Two of these close the lower end of a robot's upper arm, one from each side, so 400 are used a year. The datum is the elbow's axis where it crosses the arm's middle plane.

A drive of up to 68 mm diameter sticks out along the axis to both sides. Between, up to 18 mm from the middle plane, its flange and the frame's ring take up a diameter of 86 mm. The forearm's two flanks turn about it, from 41.2 mm outward, with a radius of 52 mm. Above, a tube of 85 mm diameter comes down to 57 mm over the axis, and a 96 mm ring begins at 144 mm. On either side the frame offers two M3 threads in a face 17 mm from the middle plane, 43 mm over the axis and 22 mm fore and aft. A 5 mm cable runs out sideways 39 mm over the axis. The elbow moves all day, indoors.

The fixing faces are the same on both sides, so a single shape serves as either half. At 400 a year that justifies a mould, in PC-ABS with a 2.2 mm wall, pulled straight sideways.

Outside, the shell follows the arm: 95 mm wide at the top, ending in a half barrel of 47.5 mm radius round the elbow's axis. Its flank is sunk to a flat 40.6 mm from the middle, with a wall of 1.8 mm, over a diameter of 112 mm, so the forearm passes with 0.6 mm of air. A 76 mm hole clears the drive by 4 mm all round.

Two hollow columns, with 6.2 mm wells, carry the M3 × 8 screws down to the frame; the screws lie within the sunk flat, so the forearm hides them. Between them a window, 22 by 28.6 mm, lets the cable out and clears the tube's end. All faces along the pull but the short screw holes have 0.6 degrees of draft.

The model, in build123d:

```python
"""Elbow shell, the half on -y. The elbow's axis runs along Y at z = -365; the arm's tube is above it, toward +z."""

import math
from collections import namedtuple
from functools import cache
from build123d import *

X, Y, Z = Vector(1, 0, 0), Vector(0, 1, 0), Vector(0, 0, 1)
DOWN = (Align.CENTER, Align.CENTER, Align.MAX)
CUT, KEEP = Mode.SUBTRACT, Mode.INTERSECT


def frame(origin=(0, 0, 0), z=Z, x=None):
    """A place at origin whose z axis points along z."""
    z = Vector(z).normalized()
    return Location(Plane(origin, x_dir=x if x is not None else X - z * z.X if abs(z.X) < 0.9 else Y - z * z.Y, z_dir=z))


def polar(r, angle):
    return r * math.cos(math.radians(angle)), r * math.sin(math.radians(angle))


def circle_of(diameter, count, start=0.0, z=0.0, way=1):
    """Places on a bolt circle at height z, looking up (1) or down (-1)."""
    return [frame((*polar(diameter / 2, start + 360 * k / count), z), Z * way) for k in range(count)]


def outline(points, plane=Plane.XY):
    """A face through points (u, v); a third number is the radius of that corner."""
    face = Face(Wire.make_polygon([Vector(p[0], p[1]) for p in points]))
    for u, v, r in (p for p in points if len(p) > 2 and p[2]):
        face = face.fillet_2d(r, [face.vertices().sort_by_distance((u, v, 0))[0]])
    return plane.location * (face if face.normal_at().Z > 0 else -face)


def brick(x0, x1, y0, y1, z0, z1):
    return Solid.make_box(abs(x1 - x0), abs(y1 - y0), abs(z1 - z0), Plane((min(x0, x1), min(y0, y1), min(z0, z1))))


def holes(spots, diameter, depth):
    """Plain holes, down from each spot."""
    with Locations(*spots):
        Cylinder(diameter / 2, depth, align=DOWN, mode=CUT)


WALL, SEAM, DRAFT = 2.2, 0.3, 0.6  # covers; the gap between two of them; degrees on moulded ones
LEAN = math.tan(math.radians(DRAFT))


def even(rows, count):
    """Rows at even steps, on curves that pass through the given ones and never overshoot them."""
    steps = [math.hypot(b[0] - a[0], max(abs(v - u) for u, v in zip(a[1:5], b[1:5]))) for a, b in zip(rows, rows[1:])]
    rates = [[(v - u) / h for u, v in zip(a, b)] for a, b, h in zip(rows, rows[1:], steps)]
    slopes = [rates[0], *([2 * p * q / (p + q) if p * q > 0 else 0 for p, q in zip(a, b)] for a, b in zip(rates, rates[1:])), rates[-1]]
    out = []
    for i in range(count):
        s, k = i * sum(steps) / (count - 1), 0
        while k < len(steps) - 1 and s > steps[k]:
            s, k = s - steps[k], k + 1
        t, h = s / steps[k], steps[k]
        out.append([(1 + 2 * t) * (1 - t) ** 2 * a + t * (1 - t) ** 2 * h * p + t * t * (3 - 2 * t) * b + t * t * (t - 1) * h * q for a, b, p, q in zip(rows[k], rows[k + 1], slopes[k], slopes[k + 1])])
    return out


def oblong(u0, u1, v0, v1, r=0):
    return outline([(u0, v0, r), (u1, v0, r), (u1, v1, r), (u0, v1, r)])


def pin(at, diameter, start, end):
    """A core pin or boss along z of at: it has this diameter at start, and widens by the draft toward end."""
    return at * Solid.make_cone(diameter / 2, diameter / 2 + abs(end - start) * LEAN, abs(end - start), Plane(frame((0, 0, start), Z * (end - start))))


def wells(seats, head, under, over=70):
    """Moulded columns, hollow down to the screws' seats; they are taken off a shell's room."""
    return [pin(s, head + 3, -under, over) for s in seats]


def well_ways(seats, size, head, under, over=70):
    holes(seats, size + 0.5, under + 0.5)
    add([pin(s, head, 0, over) for s in seats], mode=CUT)


def tapered(face, z0, z1, plane=Plane.XY):
    """The face, drawn out from z0 to z1 of the plane, and narrowing by the draft."""
    return plane.location * Solid.extrude_taper(Pos(0, 0, z0) * (face if z1 > z0 else -face), (0, 0, z1 - z0), DRAFT)


BEARINGS = {"6803": (17, 26, 5), "6804": (20, 32, 7), "6805": (25, 37, 7), "6806": (30, 42, 7)}  # ISO 15: bore, outside, width


class Module(namedtuple("Module", "size nose output cup out_circle out_screw dowel circle screw screws body reducer stator gap stack bearing seal "
                                  "tube brake board board_circle board_screw cover ratio rated peak gear_peak tilt motor grams like gear_rated", defaults=[None, None])):
    name = property(lambda m: f"{m.size}L" if m.like and m.like.size == m.size else str(m.size))
    own_shaft = property(lambda m: not m.like or m.stack != m.like.stack)
    pilot = property(lambda m: max(m.stator, m.cup - 1))  # the reducer's recess for the bearing plate
    flange = property(lambda m: m.reducer - 9)  # the face under the mounting screws' heads
    mount = property(lambda m: m.reducer + 8)  # the face that lies on the link
    seat = property(lambda m: BEARINGS[m.bearing][0])
    race = property(lambda m: BEARINGS[m.bearing][1])
    width = property(lambda m: BEARINGS[m.bearing][2])
    front = property(lambda m: m.reducer + 3.5)  # front bearing
    coil = property(lambda m: m.reducer + 7)  # stator
    rear = property(lambda m: m.coil + m.stack + 1)  # rear bearing
    back = property(lambda m: m.rear + m.width + 2.5)  # back of the housing
    deck = property(lambda m: m.back + m.brake + 4.5)  # drive board
    length = property(lambda m: m.deck + 1.6 + m.cover)
    out_holes = property(lambda m: circle_of(m.out_circle, 6))
    dowel_hole = property(lambda m: circle_of(m.out_circle, 1, 30))
    mount_holes = property(lambda m: circle_of(m.circle, m.screws, 180 / m.screws))
    tie_holes = property(lambda m: circle_of(m.circle, 2))
    board_holes = property(lambda m: circle_of(m.board_circle, 3, 90, way=-1))
    brake_holes = property(lambda m: circle_of(m.board_circle, 3, 0, way=-1))
    brake_lead = property(lambda m: polar(m.board_circle / 2 - 1, 60))
    disc = property(lambda m: min(m.board_circle - 8, 2 * m.lead_way - 8))  # of the brake
    end = property(lambda m: m.back + m.brake)  # back of the brake
    flats = property(lambda m: m.seat - 2.2)  # across the two flats on the rotor shaft, which drive the brake's disc
    output_track = property(lambda m: m.tube + 8)  # diameters on which the two sensors read
    motor_track = property(lambda m: m.tube + 20)
    window = property(lambda m: 14 if m.size > 100 else m.size // 9)  # half the width of the cover's window
    lead_way = property(lambda m: (m.like or m).stator / 2 - 4)  # the motor's leads pass the housing's back here, on -y


MEDIUM = Module(size=85, nose=68, output=60, cup=62, out_circle=46, out_screw=5, dowel=4, circle=77, screw=4, screws=6, body=66, reducer=52, stator=60, gap=37, stack=25, bearing="6804",
                seal=26, tube=15, brake=10, board=63, board_circle=55, board_screw=3, cover=8.4, ratio=160, rated=87, peak=130, gear_peak=229, tilt=156, motor=(0.75, 1.9),
                grams=(430, 630, 140, 230, 80, 150))
UPPER_ARM = 365
TURN_Z = -208
ELBOW_Y = 57
ELBOW_STEM = 14
ELBOW_SHELL_SCREWS = [(x, 43) for x in (-22, 22)]
ELBOW_ROWS = [(-UPPER_ARM, -47.5, 47.5, -42, 42, 14), (-330, -47.5, 47.5, -46, 46, 33), (-295, -47.5, 47.5, -47.5, 47.5, 46), (TURN_Z - 13 - SEAM, -47.5, 47.5, -47.5, 47.5, 46.5)]
ELBOW_SEATS = [frame((x, ELBOW_Y - MEDIUM.mount - ELBOW_STEM - 3, z - UPPER_ARM), -Y) for x, z in ELBOW_SHELL_SCREWS]


def elbow_half(t):
    """The -y half of the upper arm's lower end, less a wall t."""
    ring = lambda z, x0, x1, y0, _, r: outline([(x0 + t, 0), (x0 + t - y0 * LEAN, y0 + t, r - t), (x1 - t + y0 * LEAN, y0 + t, r - t), (x1 - t, 0)], Plane.XY.offset(z))
    barrel = Solid.revolve((ring(*ELBOW_ROWS[0]) & brick(0, 60, -60, 0, -400, 0)).faces()[0], 180, Axis((0, 0, -UPPER_ARM), Y))
    return barrel.fuse(Solid.make_loft([ring(*row).outer_wire() for row in even(ELBOW_ROWS, 14)]))


def elbow_recess(t):
    """For the forearm's cheek, and a wall t."""
    return pin(frame((0, t - 40.6, -UPPER_ARM), -Y), 112 + 2 * t, 0, 30)


def elbow_window():
    """In the recess, for the cable and for the tube's end."""
    return tapered(oblong(-11, 11, 30 - UPPER_ARM, 58.6 - UPPER_ARM), 30, 43, Plane.XZ)


@cache
def make_elbow_shell():
    """One half of the upper arm's lower end; the forearm's cheeks hide its screws."""
    with BuildPart() as part:
        add(elbow_half(0))
        add([elbow_half(WALL).cut(elbow_recess(1.8), *wells(ELBOW_SEATS, 6.2, 3)), elbow_recess(0), elbow_window(), pin(frame((0, -26, -UPPER_ARM), -Y), 76, 0, 30)], mode=CUT)
        add(tapered(oblong(-60, 60, -430, ELBOW_ROWS[-1][0] - 0.05), SEAM / 2, 60, Plane.XZ), mode=KEEP)
        well_ways(ELBOW_SEATS, 3, 6.2, 3)
    return part.part


result = make_elbow_shell()
```
